- Purpose: spreads the light of two blue LEDs so that a toy robot's eyes glow as rings.
- Sits behind a curved black visor, 1.3 mm thick, with two ring windows 32 mm apart on centres. Each ring is 14.4 mm outside and 7.7 mm inside, cut into halves by a bar 0.9 mm wide that slants 4.5°.
- The visor's middle discs hang only on those bars and need backing.
- Behind the visor lies a seat with an opening of two 17.6 mm rounds, joined by a slot 3.2 mm high. The lens has to fit through it.
- The LEDs stand several millimetres further back.
- From outside the eyes should be smooth, with no pockets for dirt.
- Drops from 850 mm; 100,000 a year.

Both eyes come as one piece: two rounds of 16.6 mm joined by a 2.2 mm bridge. That means one part to place, and the eyes cannot turn out of line with the slanted bars.

The backing is 1.1 mm thick and follows the visor's curve. It reaches 1.1 mm past each window all round, which gives a land for glue, and it also supports the discs that hang on the thin bars. From it, four half rings rise through the windows to the visor's outer face, with 0.08 mm of play at each edge, so the face is smooth.

Translucent blue polycarbonate is moulded for this because it takes drops better than clear polystyrene. The tool parts in the middle of the backing, and the gate is on the rim of one round, hidden behind the visor.

The model, in CadQuery:

```python
"""Eye lens, drawn in its place in the head. The face looks toward -y, the head's front and rear halves meet in a seam on y = 0, and z = 0 is the head's widest line, 8.7 under the middle of the eyes."""

import math
import cadquery as cq

FRONT, REAR = -1, 1
BOTH = (1, -1)
LEAN = 0.001  # a half shell shrinks by this share for each mm from its seam: its draft
HEAD_W, HEAD_CROWN, HEAD_JAW = 33.2, 31.7, 18.5
HEAD_DEPTH = {FRONT: 27.2, REAR: 29}
HEAD_PLAN_N, HEAD_CROWN_N, HEAD_JAW_N, HEAD_CHIN_N = 2.6, 2.2, 3.3, 4  # fullness: 2 is an ellipse
VISOR_T = 1.3
EYE_X, EYE_Z, EYE_D, PUPIL_D, EYE_BAR, EYE_SLANT = 16, 8.7, 14.4, 7.7, 0.9, 4.5
LENS_D, LENS_T, LENS_BRIDGE = 16.6, 1.1, 2.2


def oval(degrees, n):
    """A point on the unit superellipse of fullness n."""
    c, s = math.cos(math.radians(degrees)), math.sin(math.radians(degrees))
    r = (abs(c) ** n + abs(s) ** n) ** (-1 / n)
    return r * c, r * s


def rest(share, n):
    """How far that superellipse reaches one way, at this share of the other."""
    return (1 - abs(share) ** n) ** (1 / n)


def arch(side, z, w, depth, n, past, lean_z=0):
    """Half a section, front or rear. It starts a little past the seam, and leans in from there."""
    def spot(u, v):
        y = (depth + past) * v - past
        return cq.Vector(w * u * (1 - LEAN * y), side * y, z - lean_z * LEAN * y)
    points = [spot(*oval(180 * k / 16, n)) for k in range(17)]
    ends = [spot(u, 0.2 * way) - spot(u, 0) for u, way in ((1, 1), (-1, -1))]
    curve = cq.Edge.makeSpline(points, tangents=ends, parameters=list(range(17)), scale=False)
    return cq.Wire.assembleEdges([curve, cq.Edge.makeLine(points[-1], points[0])])


def helmet(side, grow=0.0):
    """Half of the head's smooth form, grown all round."""
    sections = []
    for k in range(21):
        angle = -66 + 7.5 * k
        across, up = oval(angle, HEAD_CROWN_N if angle > 0 else HEAD_JAW_N)
        z = up * (grow + (HEAD_CROWN if angle > 0 else HEAD_JAW))
        deep = across if angle > 0 else rest(up, HEAD_CHIN_N)
        sections.append(arch(side, z, (HEAD_W + grow) * across, (HEAD_DEPTH[side] + grow) * deep, HEAD_PLAN_N, 1.2 - 0.2 * grow, z))
    return cq.Workplane(obj=cq.Solid.makeLoft(sections))


def lens_outline():
    """Two rounds and the bridge between them, drawn through the face."""
    face = cq.Workplane("XZ", origin=(0, -12, EYE_Z))
    bridge = face.rect(2 * EYE_X, LENS_BRIDGE).extrude(20)
    return (
        face.pushPoints([(EYE_X, 0), (-EYE_X, 0)])
        .circle(LENS_D / 2)
        .extrude(20)
        .union(bridge)
    )


def eye_rings(grow=0.0):
    """The four half rings through which the eyes shine."""
    shape = cq.Workplane("XZ")
    for hand in BOTH:
        eye = cq.Workplane("XZ", origin=(hand * EYE_X, -12, EYE_Z))
        bar = (
            eye.transformed(rotate=(0, 0, -hand * EYE_SLANT))
            .rect(EYE_D + 2, EYE_BAR - 2 * grow)
            .extrude(20, combine=False)
        )
        ring = eye.circle(EYE_D / 2 + grow).circle(PUPIL_D / 2 - grow).extrude(20)
        shape = shape.add(ring.cut(bar).solids())
    return shape.combine()


lens = (
    helmet(FRONT, -VISOR_T - 0.03)
    .intersect(lens_outline())  # the backing that spreads the light
    .union(helmet(FRONT).intersect(eye_rings(-0.08)))
    .cut(helmet(FRONT, -VISOR_T - LENS_T - 0.03))
)

result = lens
```
